- Upper half of a cable plug's conducting housing; it also stops the plug in its cage.
- Datum: x centreline, y front, z seam.
- Cage: takes a plug 22.58 mm wide that reaches up to z 4.5 as far back as y 83. Stop on both sides at y 9.5, from z -2.6 up; ahead, a roof key leaves 16.5 mm. Side flaps catch at y 54, 1 mm deep, 62.5 N each.
- Lower half: side walls 1.59 mm thick beside the card, with a 45° catch falling forward from (y 9.5, z -3.0). Tapped M2 at (±8.3, 96). A 2.9 mm post at (0, 112.2), top at z 3.0, tapped M1.6. A tongue 0.65 mm thick and 0.8 mm high along the seam's inner edge on both sides, y 16 to 91.
- Card: 1.0 ±0.1 mm, underside at z -0.5. Chip 8 mm square at (3.6, 29), nominal face z 1.4; a 1.5 mm soft pad presses it down at a nominal 20 to 25% squeeze.
- Release arms 3.6 mm high at x ±9.7, springs held at y 78.
- Cable: two legs at x ±4.5. Their braids, folded back and taped, are squeezed from 9.4 to 8.7 mm across in the rear wall, y 98.4 to 100.4; their 8.9 mm jackets are squeezed to 8.2 mm in the collar, from y 109.4. A strain relief moulded on them between wall and collar passes a 125 N pull to the collars of both halves.
- Label 14.5 x 31 x 0.1 mm at y 37, not proud.
- Quantity: 100,000 yearly.

A conducting housing at this volume points to a plated zinc die casting with cored screw holes.

The side walls are too thin for M2 screws at the front. A toe on each side hooks under the 45° catch instead, and the shell swings shut onto three screws at the rear. The front of the walls and toes forms the stop, 7.1 mm high except at the 0.3 mm corner round.

The lip ahead of the stop is 16 mm wide and 1.2 mm thick, so it passes the key one way up only.

Seats at z 0.6 just clear the thickest card. The pedestal at z 2.55 leaves the pad a nominal 1.15 mm, a 23% squeeze, which holds the card down.

A socket with 0.1 mm of play fits over the post, so the post shares side loads with the M1.6 screw. That screw's head is sunk below the surface. The label lies in a recess 0.15 mm deep.

CAD program (FreeCAD, mm):

```python
"""Upper half of the plug's housing, in the brief's datum."""

import math
import FreeCAD as App
import Part
from FreeCAD import Vector

WIDTH = 22.58
LENGTH = 100.4
TAIL = 116.4
STOP_Y = 9.5
CAGE_Y = 83.0
LATCH_X, LATCH_Y, LATCH_END, LATCH_LEAD = 10.2, 54.0, 61.5, 0.4  # pocket for the OSFP cage's flap
HALF, DRAFT, CORE_DRAFT, PLAY, RUN, ROUND = WIDTH / 2, 1.5, 3.0, 0.1, 0.2, 0.3
BOTTOM_Z = 4.5
WALL = 0.9
ROOF_Z = BOTTOM_Z - WALL
LIP_W, LIP_T, SHOULDER_Z, SPINE_W, SPINE_Z = 16.0, 1.2, 5.3, 10.5, 5.8
NECK_Z, COLLAR_Y, COLLAR_W, COLLAR_Z, COLLAR_R = 5.0, 109.4, 20.0, 6.1, 3.2
SCREW_X, SCREW_Y, SCREW_D, CLAMP_Y, CLAMP_D, CLAMP_SEAT = 8.3, 96.0, 2.0, 112.2, 1.6, 4.4
ROOM_X = 9.7
WAIST_X = 7.5
BOSS_X = 6.6
WEB_Z = 1.5
BULKHEAD_Y, TAPER_Y, WAIST_Y, WAIST_END, BOSS_Y, REAR_WALL_Y = 10.8, 45.5, 56.0, 92.0, 94.0, 98.4
LAP_Y, LAP_W, LAP_H = 16.0, 0.65, 0.8  # the tongue that closes the seam
POST_D = 2.9
POST_Z = 3.0
HOOK = [(STOP_Y, 0), (STOP_Y, -3.0), (8.7, -3.8), (8.7, -4.3), (10.7, -4.3), (15.0, 0)]  # toe that hooks the shells together
LABEL_W = 14.5
LABEL_L = 31.0
LABEL_Y = 37.0
RECESS = 0.15
SHEET = 0.4
STROKE = 2.5
RAMP = 24.0
ARM_H, ARM_X, CREST_X, TIP_X, EAR_X = 3.6, 9.7, HALF - SHEET / 2, 10.7, 10.4
ARM_Y = 49.2
CREST_END = LATCH_Y - STROKE
JOGGLE_Y = 87.0
JOGGLE_L = 3.0
VALLEY_Y = CREST_END + (CREST_X - ARM_X) / math.tan(math.radians(RAMP))
TUNNEL_Y, TUNNEL_END = 58.5, 84.0  # the shells close round the arms here
SPRING_L = 12.0
SPRING_Y = 66.0
SPRING_BORE = 1.9
SPRING_END = SPRING_Y + SPRING_L
CARD_T = 1.0
SEAT_X = 8.7
SEAT_Y = 18.0
SEAT_L = 3.0
KEY_Y = 33.5
SLOT_Z = 0.8
CHIP = 8.0
CHIP_H = 0.9
CHIP_AT = (3.6, 29.0)
TIGHT_GAP = 1.15
CHIP_Z = CARD_T / 2 + CHIP_H
CABLE_D = 8.9
LEG_X = 4.5
JACKET_D = 8.2
TAPE_D = 8.7
FOLD_END = 104.0
BITE, BITE_Y, BELL_L = 0.2, (110.3, 114.2), 1.2  # ribs and bell mouth in the collar


def lean(height, angle=DRAFT):
    return height * math.tan(math.radians(angle))


def both_sides(points):
    """The outline that is symmetric about x = 0."""
    return points + [(-x, y) for x, y in reversed(points)]


def mirrored(shape):
    return shape.mirror(Vector(0, 0, 0), Vector(1, 0, 0))


def along_y(edge):
    box = edge.BoundBox
    return box.YLength > PLAY > max(box.XLength, box.ZLength)


def across(outline, width):
    """A side outline (y, z), extruded to a width centred on x = 0."""
    points = [Vector(-width / 2, y, z) for y, z in outline]
    return Part.Face(Part.makePolygon(points + points[:1])).extrude(Vector(width, 0, 0))


def drafted(outline, height, angle=DRAFT, radii=None):
    """A prism on z = 0 that narrows upwards, from an anticlockwise outline. Its reflex corners open into cones."""
    points = [Vector(x, y, 0) for x, y in outline]
    radii = radii or [0] * len(points)
    inset, rise = lean(height, angle), Vector(0, 0, height)
    faces, corners = [], []
    for i, (point, r) in enumerate(zip(points, radii)):
        before = (point - points[i - 1]).normalize()
        after = (points[(i + 1) % len(points)] - point).normalize()
        normals = [Vector(-d.y, d.x, 0) for d in (before, after)]
        turn = math.atan2(before.cross(after).z, before.dot(after))
        mitre = (normals[0] + normals[1]) * (1 / (1 + normals[0].dot(normals[1])))
        if turn > 0 and not r:
            line = (point, point + mitre * inset + rise)
            corners.append((line, line))
        else:
            centre = point + mitre * r
            start, end = [(centre - n * r, centre - n * (r - inset) + rise) for n in normals]
            faces.append(Part.makeLine(*start).revolve(centre, Vector(0, 0, turn), math.degrees(abs(turn))))
            corners.append((start, end))
    for (_, (a, b)), ((c, d), _) in zip(corners, corners[1:] + corners[:1]):
        faces.append(Part.Face(Part.makePolygon([a, c, d, b, a])))
    caps = []
    for z in (0, height):
        rim = [
            e for face in faces for e in face.Edges
            if not e.Degenerated and all(abs(v.Z - z) < 1e-6 for v in e.Vertexes)
        ]
        caps.append(Part.Face(Part.Wire(Part.sortEdges(rim)[0])))
    return Part.Solid(Part.Shell(faces + caps))


def turned(outline):
    """A round body about y, from its radii along it."""
    points = [Vector(x, y, 0) for x, y in [(0, outline[0][1]), *outline, (0, outline[-1][1])]]
    return Part.Face(Part.makePolygon(points + points[:1])).revolve(Vector(0, 0, 0), Vector(0, 1, 0), 360)


def rod(d, start, end):
    return turned([(d / 2, start), (d / 2, end)])


def jacket_seat():
    """A leg's jacket as the strain relief and the collar squeeze it, with the bites of two ribs and the bell mouth."""
    r = JACKET_D / 2
    ribs = [point for y in BITE_Y for point in ((r, y - 0.55), (r - BITE, y - 0.3), (r - BITE, y + 0.3), (r, y + 0.55))]
    return turned([(r, REAR_WALL_Y + RUN), *ribs, (r, TAIL - BELL_L), (CABLE_D / 2, TAIL)])


def post(play=0.0):
    """It rises from the lower half's collar, dents both jackets, keys into this half's collar and takes the clamp screw."""
    height = POST_Z + JACKET_D / 2
    r = POST_D / 2 + play
    return Part.makeCone(r + lean(height), r, height, Vector(0, CLAMP_Y, POST_Z + play / 2 - height))


def lap(play=0.0):
    """The tongue along both sides of the room, or with play its rebate."""
    line = [(ROOM_X, LAP_Y - 4 * play), (ROOM_X, TAPER_Y), (WAIST_X, WAIST_Y), (WAIST_X, WAIST_END - 1 + 4 * play)]
    tongue = drafted(
        [(x + LAP_W + play / 2, y) for x, y in line] + [(x - 2 * play, y) for x, y in reversed(line)],
        LAP_H + play,
    )
    return [tongue, mirrored(tongue)]


def shell_room(depth):
    """The shielded room: wide at the card, waisted between the slide's arms, narrow between the screws."""
    outline = both_sides([(ROOM_X, BULKHEAD_Y), (ROOM_X, TAPER_Y), (WAIST_X, WAIST_Y), (WAIST_X, WAIST_END), (BOSS_X, BOSS_Y), (BOSS_X, REAR_WALL_Y)])
    radii = [0.8 if y in (BULKHEAD_Y, REAR_WALL_Y) else 0 for x, y in outline]
    room = drafted(outline, depth, CORE_DRAFT, radii)
    return room.makeFillet(ROUND, [e for e in room.Edges if all(v.Z > depth - PLAY for v in e.Vertexes)])


def rectangle(x, y, z, width, length):
    """A rectangular wire centred on a point."""
    w, l = width / 2, length / 2
    return Part.makePolygon([Vector(x + i * w, y + j * l, z) for i, j in ((-1, -1), (1, -1), (1, 1), (-1, 1), (-1, -1))])


def half_shell(depth, back, spine, seat_z, pad_gap):
    """What the two shells share, standing on the seam. back and spine are side outlines, nose to tail."""
    roof = depth - WALL
    collar = across([(COLLAR_Y, COLLAR_Z), (COLLAR_Y + lean(COLLAR_Z), 0), (TAIL - lean(COLLAR_Z), 0), (TAIL, COLLAR_Z)], COLLAR_W)
    shell = collar.makeFillet(COLLAR_R, [e for e in collar.Edges if along_y(e) and e.CenterOfMass.z > COLLAR_Z - PLAY])
    shell = shell.fuse(across([(STOP_Y, 0), (LENGTH - lean(back[-1][1]), 0), *reversed(back)], 2 * HALF))
    # the spine runs on as the neck
    shell = shell.fuse(
        across([(LENGTH - 1, depth - 0.5), (LENGTH - 1, NECK_Z), (TAIL - 2, NECK_Z), (TAIL - 2, COLLAR_Z), *reversed(spine)], SPINE_W)
    ).removeSplitter()
    shell = shell.cut(shell_room(roof))

    # The card passes the bulkhead and lies between four pairs of seats
    shell = shell.cut(
        across(
            [(STOP_Y, 0), (BULKHEAD_Y + 1, 0), (BULKHEAD_Y + 1, SLOT_Z), (STOP_Y + lean(roof, CORE_DRAFT), SLOT_Z), (STOP_Y, roof)],
            2 * ROOM_X,
        )
    )
    height = roof - seat_z
    flare = 2 * lean(height, CORE_DRAFT)
    for y in (SEAT_Y, KEY_Y):
        for x in (SEAT_X + 0.7, -SEAT_X - 0.7):
            seat = Part.makeLoft(
                [rectangle(x, y, seat_z, 1.4, SEAT_L), rectangle(x, y, roof, 1.4 + flare, SEAT_L + flare)],
                True,
                True,
            )
            shell = shell.fuse(seat)

    # pedestal for the thermal pad
    height = roof - CHIP_Z - pad_gap
    flare = lean(height, 2 * CORE_DRAFT)
    half = CHIP / 2 + flare
    pedestal = drafted([(half, -half), (half, half), (-half, half), (-half, -half)], height, 2 * CORE_DRAFT, [1 + flare] * 4)
    pedestal = pedestal.mirror(Vector(0, 0, 0), Vector(0, 0, 1)).translated(Vector(*CHIP_AT, roof))
    shell = shell.fuse(pedestal).removeSplitter()

    # Seats that squeeze the taped braids in the rear wall and the jackets in the collar
    for x in (LEG_X, -LEG_X):
        shell = shell.cut(rod(TAPE_D, REAR_WALL_Y - 0.5, FOLD_END).translated(Vector(x, 0, 0)))
        shell = shell.cut(jacket_seat().translated(Vector(x, 0, 0)))
    shell = shell.cut(Part.makeBox(2 * LEG_X, TAIL - BOSS_Y, 2 * WEB_Z, Vector(-LEG_X, BOSS_Y, -WEB_Z)))

    # The arms run outside the room: in open tracks at both ends, and between them in tunnels that hold the springs
    side, out = SHEET / 2 + RUN, HALF + 1
    track = drafted(
        [
            (out, ARM_Y - 3), (out, TUNNEL_Y), (ARM_X + side, TUNNEL_Y), (ARM_X + side, TUNNEL_END), (out, TUNNEL_END), (out, LENGTH + 1),
            (EAR_X - side, LENGTH + 1), (EAR_X - side, JOGGLE_Y + JOGGLE_L + STROKE + RUN), (ARM_X - side, JOGGLE_Y + STROKE + RUN),
            (ARM_X - side, VALLEY_Y - RUN), (TIP_X - side, CREST_END + 0.7), (TIP_X - side, ARM_Y - RUN),
        ],
        ARM_H / 2 + RUN,
    )
    shell = shell.cut(track).cut(mirrored(track))
    for x in (ARM_X, -ARM_X):
        shell = shell.cut(rod(SPRING_BORE, SPRING_Y - 0.5, SPRING_END).translated(Vector(x, 0, 0)))
    # latch pockets, whose lead takes over a flap that the crest has lifted
    outline = [(HALF, LATCH_Y - 2 * LATCH_LEAD), (HALF, LATCH_END), (LATCH_X, LATCH_Y + 1.5), (LATCH_X, LATCH_Y), (HALF - LATCH_LEAD, LATCH_Y)]
    points = [Vector(x, y, 0) for x, y in outline]
    pocket = Part.Face(Part.makePolygon(points + points[:1])).extrude(Vector(0, 0, depth))
    return shell.cut(pocket).cut(mirrored(pocket)).removeSplitter()


back = [(STOP_Y, BOTTOM_Z), (CAGE_Y, BOTTOM_Z), (CAGE_Y + 0.1, SHOULDER_Z), (LENGTH, SHOULDER_Z)]
spine = [(CAGE_Y + 0.5, BOTTOM_Z), (CAGE_Y + 0.7, SPINE_Z), (LENGTH - 0.5, SPINE_Z), (LENGTH - 0.4, COLLAR_Z)]
shell = half_shell(BOTTOM_Z, back, spine, CARD_T / 2 + PLAY, TIGHT_GAP)  # its seats clear the thickest card
shell = shell.makeFillet(
    ROUND,
    [e for e in shell.Edges if along_y(e) and abs(e.CenterOfMass.x) > HALF - PLAY and e.CenterOfMass.z > ROOF_Z],
)

# the narrow lip keys the plug against going in upside down
lip = Part.makeBox(LIP_W, BULKHEAD_Y - 0.5, LIP_T, Vector(-LIP_W / 2, 0, BOTTOM_Z - LIP_T))
lip = lip.makeFillet(0.8, [e for e in lip.Edges if e.BoundBox.YMax < PLAY and e.BoundBox.ZLength > PLAY])
shell = shell.fuse(lip).removeSplitter()
shell = shell.makeChamfer(
    ROUND, [e for e in shell.Edges if e.BoundBox.YMax < PLAY and e.BoundBox.ZMin > BOTTOM_Z - PLAY]
)

points = [Vector(ROOM_X + PLAY, y, z) for y, z in HOOK]
hook = Part.Face(Part.makePolygon(points + points[:1])).extrude(Vector(HALF - ROOM_X - PLAY, 0, 0))
shell = shell.fuse(hook).fuse(mirrored(hook)).removeSplitter()
for tongue in lap(PLAY):
    shell = shell.cut(tongue)
shell = shell.cut(post(PLAY))

label = Part.makeBox(
    LABEL_W + 0.6,
    LABEL_L + 0.6,
    RECESS,
    Vector(-(LABEL_W + 0.6) / 2, LABEL_Y - (LABEL_L + 0.6) / 2, BOTTOM_Z - RECESS),
)
label = label.makeFillet(1, [e for e in label.Edges if e.BoundBox.ZLength > PLAY])
shell = shell.cut(label)
for x in (SCREW_X, -SCREW_X):  # ISO 10642 M2
    shell = shell.cut(Part.makeCylinder(SCREW_D / 2 + PLAY, SHOULDER_Z, Vector(x, SCREW_Y, 0)))
    shell = shell.cut(Part.makeCone(0, 4.5 / 2, 4.5 / 2, Vector(x, SCREW_Y, SHOULDER_Z - 4.5 / 2)))
# ISO 4762 M1.6
shell = shell.cut(Part.makeCylinder(CLAMP_D / 2 + PLAY, COLLAR_Z, Vector(0, CLAMP_Y, 0)))
shell = shell.cut(Part.makeCylinder(3.3 / 2, COLLAR_Z - CLAMP_SEAT, Vector(0, CLAMP_Y, CLAMP_SEAT)))

result = shell.removeSplitter()
Part.show(result)
```
